Between the thumb's upright link and its cuff, a hand-worn motion reader needs a light connecting link with two parallel free hinges 40 mm apart. Let the upright link's side face be the datum: a 3 mm pin fixed in that link stands out of it, with the underside of its head 5.3 mm away, and this link turns on the pin. At the other hinge the cuff's eye begins 5.4 mm from the datum and lies beyond that; its 3 mm pin reaches 4.9 mm back toward the datum and must be held fast here. About 0.3 N passes along the link, which should rock as little as possible, and the yearly need is 20.

This link runs on one pin and holds the other, so it has an eye at one end and a dome at the other. It is printed flat in PLA, layers lengthwise and dome upward.

The eye is 5 mm long in the 5.3 mm available, leaving 0.2 mm to the upright link and 0.1 mm to the pin's head. It is reamed to 3.03 mm after printing, so at nominal size it can rock about 0.34 degrees on its pin.

The dome begins 0.2 mm from the cuff's eye. It is 5.8 mm long, with a 4.7 mm deep blind seat in which the pin is bonded, and its floor fixes the end play. The seat is drawn at 3.2 mm, because small blind holes print 0.1 to 0.2 mm undersize.

Between them runs a straight bar of 4 × 4.2 mm with 1.2 mm rounded edges. Both ends are 6.6 mm across, which leaves about 1.8 mm of wall round the eye's bore.

The part in build123d (millimetres):

```python
"""Thumb forward bar.

The upright link's hinge is at x = 0. That link's side face, the datum, is at y = 3.2, and the cuff's eye lies toward -y.
The bar is printed with +y up.
"""

from build123d import *

LEAD_IN = 0.3
EDGE = 0.9
BAR_W, BAR_T, BAR_EDGE, BAR_BLEND = 4, 4.2, 1.2, 2
EYE_D = 6.6
SIDE_PLAY = 0.2
PIN_L = 10
PIN_FREE, EYE_L, HEAD_PLAY = 3.03, 5, 0.1
PRINTED_SEAT, SEAT_DEPTH = 3.2, PIN_L - EYE_L - SIDE_PLAY - HEAD_PLAY  # blind holes print 0.1 to 0.2 small
THUMB_DOME = (5.8, 2.4)
THUMB_FORWARD_L = 40
MIN, MID, MAX = Align.MIN, Align.CENTER, Align.MAX
UP = (MID, MID, MIN)


def boss(place, diameter, length, crown):
    """A round end of a bar along z of the place, with a broken edge at its foot and a rounded crown."""
    with BuildPart() as end:
        Cylinder(diameter / 2, length, align=UP)
        fillet(end.edges().group_by(Axis.Z)[-1], crown)
        chamfer(end.edges().group_by(Axis.Z)[0], LEAD_IN)
    return place * end.part


def pin_seat(place):
    """A dome's blind hole; its lead-in also keeps the glue from the running eye."""
    with BuildPart() as plug:
        Cylinder(PRINTED_SEAT / 2, SEAT_DEPTH, align=UP)
        Cone(PRINTED_SEAT / 2 + LEAD_IN, PRINTED_SEAT / 2, LEAD_IN, align=UP)
    return place * plug.part


def across(x, side=1, start=BAR_W / 2):
    """Place on a bar's flank, with z through its width toward that side."""
    return Pos(x, -side * start, 0) * Rot(-90 * side, 0, 0)


def bar_outline(length, first_d):
    """A bar along -x with an eye at each end."""
    with BuildSketch() as outline:
        Rectangle(length, BAR_T, align=(MAX, MID))
        Circle(first_d / 2)
        with Locations((-length, 0)):
            Circle(EYE_D / 2)
        fillet(outline.vertices().filter_by(lambda v: abs(v.Y) > 1), BAR_BLEND)
    return outline.sketch


def plain_bar(length, first_d):
    with BuildPart() as bar:
        with BuildSketch(Plane.XZ):
            add(bar_outline(length, first_d))
        extrude(amount=BAR_W / 2, both=True)
        fillet(bar.edges().group_by(Axis.Y)[0] + bar.edges().group_by(Axis.Y)[-1], BAR_EDGE)
    return bar.part


with BuildPart() as bar:
    add(plain_bar(THUMB_FORWARD_L, EYE_D))
    add([boss(across(0, -1, EYE_L - BAR_W / 2), EYE_D, EYE_L, EDGE), boss(across(-THUMB_FORWARD_L), EYE_D, *THUMB_DOME)])
    with Locations(across(0)):
        Cylinder(PIN_FREE / 2, EYE_L, align=UP, mode=Mode.SUBTRACT)
    add(pin_seat(across(-THUMB_FORWARD_L)), mode=Mode.SUBTRACT)

result = bar.part
```
